A robot arm stands on a welded eight-sided pedestal, and this piece joins that pedestal to a concrete floor. Measured from the pedestal's upright axis, the walls are 1,060 mm across flats outside and 12.7 mm thick. At each of the eight corners a 19 mm gusset runs out to a radius of 755 mm, and walls and gussets are welded to its top. The floor takes M24 resin anchors. In a crash the arm tilts or twists the pedestal with about 40 kN m. A slurry tray begins 975 mm from the axis, and the surroundings are wet. We need 60 a year.

The plate has to spread a 40 kN m tilt over the anchors. Eight holes of 25 mm on a 1,400 mm circle bring the worst anchor to 4 × 40 / (8 × 1.4) = 14 kN. S235 welds readily to the walls.

An anchor stands 146 mm outside the wall. Without help from the gussets, 14 kN on that lever, spread over 290 mm of plate 25.4 mm thick, give about 66 MPa. The holes are turned 7.5° from the gussets, so each centre lies 91 mm from a gusset's mid-plane and a spanner can get at the nut.

The outline is an octagon 1,480 mm across flats. It leaves 51 mm of metal outside the holes and stays clear of the tray. An 800 mm opening in the middle, well inside the walls, saves 100 kg and leaves about 261. The outline is plasma-cut and the anchor holes are drilled.

The model, in CadQuery:

```python
"""Pedestal foot."""

import math
import cadquery as cq


def polar(r, angle):
    return r * math.cos(math.radians(angle)), r * math.sin(math.radians(angle))


def ring_of(d, count, start=0):
    return [polar(d / 2, start + 360 * k / count) for k in range(count)]


FOOT_T = 25.4
FOOT = 1480  # across flats
HOLE = 800
ANCHORS = ring_of(1400, 8, -30)

result = (
    cq.Workplane("XY")
    .polyline(ring_of(FOOT / math.cos(math.pi / 8), 8, 22.5))
    .close()
    .extrude(FOOT_T)
    .edges("|Z")
    .fillet(15)
    .faces(">Z")
    .workplane(origin=(0, 0, FOOT_T))
    .hole(HOLE)
    .pushPoints(ANCHORS)
    .hole(25)
)
```
